When leaves choke a suction pool cleaner, this valve must let clean water in through the deck, so that the pump isn't starved and the deck isn't overloaded.

Heights are from the deck's flat underside:
- Port: 36 mm across, with a three-armed spider. The spider carries a guide whose bore narrows from 7.2 mm at 0 to 6.8 mm at its top, at +19.5 mm.
- Spring: stands on the spider at +8 mm round the guide, 11.8 mm outside. It pushes up with 2 N when its upper end is held at +26 mm.
- A net lies at −11.5 mm.
- The suction is below the deck. The valve should open at about 0.02 bar and lift by 6 mm or more to pass 5,700 L/h.
- It is fitted from below, and the spring from above.
- Chlorinated water; 100,000 a year.

Suction below the deck can open the valve by itself if a disc closes the port from underneath and the spring pulls it up. On about 1,000 mm² of port, 2 N is 0.02 bar, as asked.

The disc is 40 mm across, so it overlaps the port by 2 mm all round, and 2 mm thick. Fully open, its underside is 8.5 mm below the deck and 3 mm above the net.

A 7 mm stem rises to 26 mm and tapers like the guide, so the play is 0.2 mm all along when the valve is shut. Its top has a 2.8 mm pilot hole for a tapping screw, whose washer holds the spring. That washer meets the guide after 26 − 19.5 = 6.5 mm and stops the valve. The opening round the disc is then π × 36 × 6.5 = 735 mm².

Acetal slides in the wet guide and holds the screw. A 3 mm core from below keeps the stem's foot from sinking.

The part in build123d (millimetres):

```python
"""Relief valve."""

import functools
from math import radians, tan
from build123d import *

THIN_WALL = 2
DRAFT = 1
RIB_DRAFT = 0.6
SCREW_L = 16
PILOT_D = 2.8
DECK_Z = 74
VALVE_D = 40
VALVE_T = 2
STEM_D = 7
SPIDER_H = 8
VALVE_SPRING = {"outer": 11.8, "wire": 0.7, "active_coils": 9, "free_length": 30, "fitted_length": 18}


def lean(height, angle=DRAFT):
    return height * tan(radians(angle))


STEM_Z = DECK_Z + SPIDER_H + VALVE_SPRING["fitted_length"]
CUT = Mode.SUBTRACT


def post(d, z0, z1, at=(0, 0), angle=RIB_DRAFT):
    """A round of diameter d at z0 that narrows toward z1; with a negative angle it widens."""
    plane = Plane((*at, z0), x_dir=(1, 0, 0), z_dir=(0, 0, z1 - z0))
    if not angle:
        return Solid.make_cylinder(d / 2, abs(z1 - z0), plane)
    return Solid.make_cone(d / 2, d / 2 - lean(abs(z1 - z0), angle), abs(z1 - z0), plane)


@functools.cache
def make_relief_valve():
    """A poppet that its spring holds up against the deck; z = 0 is its sealing face"""
    top = STEM_Z - DECK_Z
    with BuildPart() as valve:
        add(post(VALVE_D, 0, -VALVE_T))
        add(post(STEM_D, 0, top))
        add(post(PILOT_D, top, top - SCREW_L), mode=CUT)
        add(post(STEM_D - 4, -VALVE_T, top - SCREW_L - THIN_WALL), mode=CUT)
    return valve.part


result = make_relief_valve()
```
